On top of a pool cleaner's handle, a cover traps the on-off slide and closes a channel in the handle, 30 to 30.7 mm wide at its mouth. Positions run rearward from the front screw, heights from the slide's flat track. The handle is about 34 mm wide, and its top passes through (−3, −8), (24, −1.5), (48, −0.5), (83, −11) and (120, −33.5) mm. The channel starts at 45 mm and should be covered to about 130. Two 2.2 x 6.5 mm screws have seats at (0, −9) and (118, −35), the front one at the foot of a 7 mm bore. The slide is 21 mm wide and 3.3 mm thick, and lies from 24 to 57 mm when off. It moves 8 mm forward, and the cover stops it by two ribs whose outer faces, when off, are at 34.5 and 49.4 mm; the wider rib measures 16 mm. Hands, sun and chlorine wear on it. Yearly need: 50,000.

A plate 32 x 138 mm bridges the channel and stays inside the handle's edges. It follows the handle's curve at a distance of 0.15 mm, so it lies close without rocking on high spots, and 1.35 mm of ABS is enough because the handle backs it along both sides, by at least (32 − 30.7) / 2 = 0.65 mm. The ABS must be a UV-stabilised grade, as plain ABS turns brittle in the sun. The mould parts along the same curve.

Over the slide it rises into a pod with 1.8 mm walls, whose roof leaves the slide 0.3 mm. The window is 19 x 23 mm. Its ends, at 26.5 and 49.5 mm, meet the slide's two ribs and so set the stroke: 23 − 14.9 = 8.1 mm.

The skin is too thin to sink a screw head in. Two posts therefore reach down to their seats at −9 and −35 mm, with 4.8 mm recesses that sink the screw heads and leave 1.8 mm of plastic under them. A scoop in the pod's front gives the driver access to the first screw.

The part in OpenSCAD (millimetres):

```openscad
// Switch plate. y runs rearward and z up; the front screw is at y = 17 and the slide's track at z = 339.

$fn = 96;

DRAFT = 1;
SPINE = [[-83, 185], [-79.5, 210], [-74.5, 238], [-63, 266], [-48, 288], [-31, 305.5], [-11, 319.5], [14, 331], [41, 337.5], [65, 338.5], [100, 328], [137, 305.5], [162, 284]];
SWITCH_SCREWS = [[17, 330], [135, 304]];  // y, and the height of the seat
SLIDER_Y = 56;

front_y = SWITCH_SCREWS[0][0];
front_z = SWITCH_SCREWS[0][1];
rear_y = SWITCH_SCREWS[1][0];
rear_z = SWITCH_SCREWS[1][1];

CORNER_STEPS = 16;  // facets of a rounded corner
CURVE_STEPS = 16;   // facets between two points of a smooth curve


function way(a, b) = (b - a) / norm(b - a);

// A closed outline through corners [u, v] or [u, v, radius].
function outline(corners) = [
    for (i = [0 : len(corners) - 1])
        let (n = len(corners),
             c = corners[i],
             spot = [c[0], c[1]],
             before = corners[(i + n - 1) % n],
             after = corners[(i + 1) % n],
             a = way([before[0], before[1]], spot),
             b = way(spot, [after[0], after[1]]),
             turn = atan2(a[0] * b[1] - a[1] * b[0], a * b),
             side = sign(turn),
             radius = len(c) > 2 ? c[2] : 0,
             centre = spot - a * radius * tan(abs(turn) / 2) + side * radius * [-a[1], a[0]],
             start = atan2(a[1], a[0]) - 90 * side)
        each radius == 0 ? [spot] : [
            for (k = [0 : CORNER_STEPS])
                let (angle = start + turn * k / CORNER_STEPS)
                centre + radius * [cos(angle), sin(angle)]
        ]
];

// The points of a clockwise curve, moved inward.
function inset(points, by) = [
    for (i = [0 : len(points) - 1])
        let (w = way(points[max(i - 1, 0)], points[min(i + 1, len(points) - 1)]))
        points[i] + by * [w[1], -w[0]]
];

// The tangent at p0 of the cubic through four points.
function end_tangent(p0, p1, p2, p3) =
    let (h0 = norm(p1 - p0), h1 = norm(p2 - p1), h2 = norm(p3 - p2),
         a = way(p0, p1), b = way(p1, p2), c = way(p2, p3),
         ab = (b - a) / (h0 + h1),
         bc = (c - b) / (h1 + h2),
         abc = (bc - ab) / (h0 + h1 + h2))
    a - ab * h0 + abc * h0 * (h0 + h1);

// Tangents that make the curvature continuous, found by repeated relaxation.
function relax(p, tangents, rounds = 40) =
    rounds == 0 ? tangents : relax(p, [
        for (i = [0 : len(p) - 1])
            i == 0 || i == len(p) - 1 ? tangents[i] :
            let (h0 = norm(p[i] - p[i - 1]), h1 = norm(p[i + 1] - p[i]))
            (3 * (h1 * way(p[i - 1], p[i]) + h0 * way(p[i], p[i + 1]))
                - h1 * tangents[i - 1] - h0 * tangents[i + 1]) / (2 * (h0 + h1))
    ], rounds - 1);

// A smooth curve through points.
function spline(p) =
    let (last = len(p) - 1,
         tangents = relax(p, [
             for (i = [0 : last])
                 i == 0 ? end_tangent(p[0], p[1], p[2], p[3]) :
                 i == last ? -end_tangent(p[last], p[last - 1], p[last - 2], p[last - 3]) :
                 way(p[i - 1], p[i + 1])
         ]))
    [
        for (i = [0 : last - 1], k = [0 : CURVE_STEPS - 1])
            let (s = k / CURVE_STEPS, h = norm(p[i + 1] - p[i]))
            (1 + 2 * s) * pow(1 - s, 2) * p[i] + s * pow(1 - s, 2) * h * tangents[i]
                + s * s * (3 - 2 * s) * p[i + 1] - s * s * (1 - s) * h * tangents[i + 1],
        p[last]
    ];


// A block with round corners from start to end; with draft it narrows on the way.
module prism(width, length, radius, at, start, end, draft = 0, grow = 0) {
    tall = end - start;
    hull()
        for (u = [-1, 1], v = [-1, 1])
            translate([at[0] + u * (width / 2 - radius), at[1] + v * (length / 2 - radius), start])
                cylinder(h = tall, r1 = radius + grow, r2 = radius + grow - tall * tan(draft));
}

// A round post of diameter d at start, which narrows by draft toward end.
module post(y, d, start, end, draft = 0) {
    translate([0, y, start])
        cylinder(h = end - start, r1 = d / 2, r2 = d / 2 - (end - start) * tan(draft));
}

// All that lies under the handle's curve, moved inward by sink.
module spine_sheet(sink, half = 25) {
    rotate([90, 0, 90])
        linear_extrude(height = 2 * half, center = true)
            polygon(concat(spline(inset(SPINE, sink)), [[200, 283], [200, 185]]));
}

module switch_pod(sink = 0) {
    intersection() {
        rotate([90, 0, 90])
            linear_extrude(height = 40, center = true)
                offset(delta = -sink)
                    polygon(outline([[10.5, 322], [19, 339.2, 5], [41, 344.6, 30], [79, 344.6, 8], [91, 322]]));
        rotate([90, 0, 0])
            translate([0, 0, -100])
                linear_extrude(height = 100)
                    offset(delta = -sink)
                        polygon(outline([[16, 320], [12.6, 344.4, 3], [-12.6, 344.4, 3], [-16, 320]]));
    }
}

// round the front screw
module scoop(start, draft, grow = 0) {
    prism(6, 12, 2.9, [0, front_y - 3], start, 350, draft, grow);
}

module shell() {
    difference() {
        union() {
            intersection() {
                prism(32, 138, 4, [0, 81], 280, 350);
                spine_sheet(-1.5);
            }
            switch_pod();
        }
        difference() {
            switch_pod(1.8);
            scoop(320, -DRAFT, 1.8);
        }
        spine_sheet(-0.15);
        scoop(front_z + 3.6, -8);
    }
}

difference() {
    union() {
        shell();
        intersection() {
            post(front_y, 6.8, front_z, front_z + 6, -DRAFT);
            spine_sheet(-0.5);
        }
        intersection() {
            post(rear_y, 7.6, rear_z, 315, -DRAFT);
            spine_sheet(-1);
        }
    }
    for (screw = SWITCH_SCREWS) {
        post(screw[0], 4.8, screw[1] + 1.8, 350, -DRAFT);
        post(screw[0], 2.5, 295, 350);
    }
    prism(19, 23, 1.5, [0, SLIDER_Y - 1.05], 341, 350, -DRAFT);
}
```
